Two rollers lead a robot's lifting belt round its drive pulley. Each bears on the smooth back of the belt and turns it through 90°. Distances in mm from the side plate that the roller's spindle stands on.

- Belt: 50 wide, from 7 to 57. Its maker allows no roller under 80 in diameter on its back.
- Bearings: two 6004 (20 × 42 × 12), at 4 to 16 and 49.3 to 61.3. The inner rings stand still.
- The opposite side plate is at 64.
- The drive pulley runs from 6 to 58, with a radius of 31.1 and its axis 74.1 from the roller's.
- Belt pull up to 1450 N, so about 2.1 kN on the roller; belt speed 2 m/s, reversing.
- The belt must not wander off.
- 600 a year.

At the belt's smallest permitted diameter the roller is lightest to reverse, so the tread is 80 mm. It is turned from 6061 bar.

The tread is 52 mm wide, 1 mm more than the belt on each side, between two low rims. The rims stand up only 2 mm: at a radius of 42 mm they still pass the drive pulley with 1 mm to spare, and a third millimetre would use that up. The whole roller is 57.3 mm long and ends flush with the outer bearing.

The outer rings turn against a fixed load and would creep in a loose seat. Their seats are therefore 41.98 mm, a light press fit, with a small lead-in. Between them a shoulder of 38 mm bore sets the bearings 33.3 mm apart. Each carries about 1 kN. Under the bearings 19 mm of aluminium remain, so the seats stay round.

The part in FreeCAD (millimetres):

```python
"""Lifting roller."""

import FreeCAD as App
import Part
from FreeCAD import Vector

LEAD_IN = 0.5


class Idler:
    """A flanged roller on two 6004 bearings; lengths run from the face that it stands on."""
    def __init__(self, d, rim, belt_width, edge, sleeve):
        self.d = d
        self.rim = rim
        self.belt_width = belt_width
        self.edge = edge
        self.sleeve = sleeve


LIFTING_BELT_WIDTH = 50  # HTD 8M
IDLER_BEARING = (20, 27, 42, 12)
SEAT_PRESS = 0.02
LIFTING_IDLER = Idler(80, 2, LIFTING_BELT_WIDTH, 7, 61.5)  # the least for the back of an 8M belt with glass cords
IDLER_FLANGE = 2
IDLER_PLAY = 0.2


def seat_d(bearing):
    return round(bearing[2] - SEAT_PRESS, 2)


def turned(*profile):
    """Revolves a half section of (radius, z) points about z."""
    points = [Vector(r, 0, z) for r, z in profile]
    face = Part.Face(Part.makePolygon(points + points[:1]))
    return face.revolve(Vector(0, 0, 0), Vector(0, 0, 1), 360)


def idler_bearings(idler):
    """Where the two bearings begin, along the sleeve."""
    return idler.edge - IDLER_FLANGE - 1, idler.sleeve - IDLER_PLAY - IDLER_BEARING[3]


idler = LIFTING_IDLER

(first, second), seat, width = idler_bearings(idler), seat_d(IDLER_BEARING) / 2, IDLER_BEARING[3]
tread, rim, far = idler.d / 2, idler.d / 2 + idler.rim, idler.edge + idler.belt_width + 1
top = max(far + IDLER_FLANGE, second + width)
roller = turned(
    (seat + LEAD_IN, first), (rim, first), (rim, first + IDLER_FLANGE), (tread, first + IDLER_FLANGE), (tread, far), (rim, far), (rim, top),
    (seat + LEAD_IN, top), (seat, top - LEAD_IN), (seat, second), (seat - 2, second), (seat - 2, first + width), (seat, first + width), (seat, first + LEAD_IN))

result = roller
Part.show(result)
```
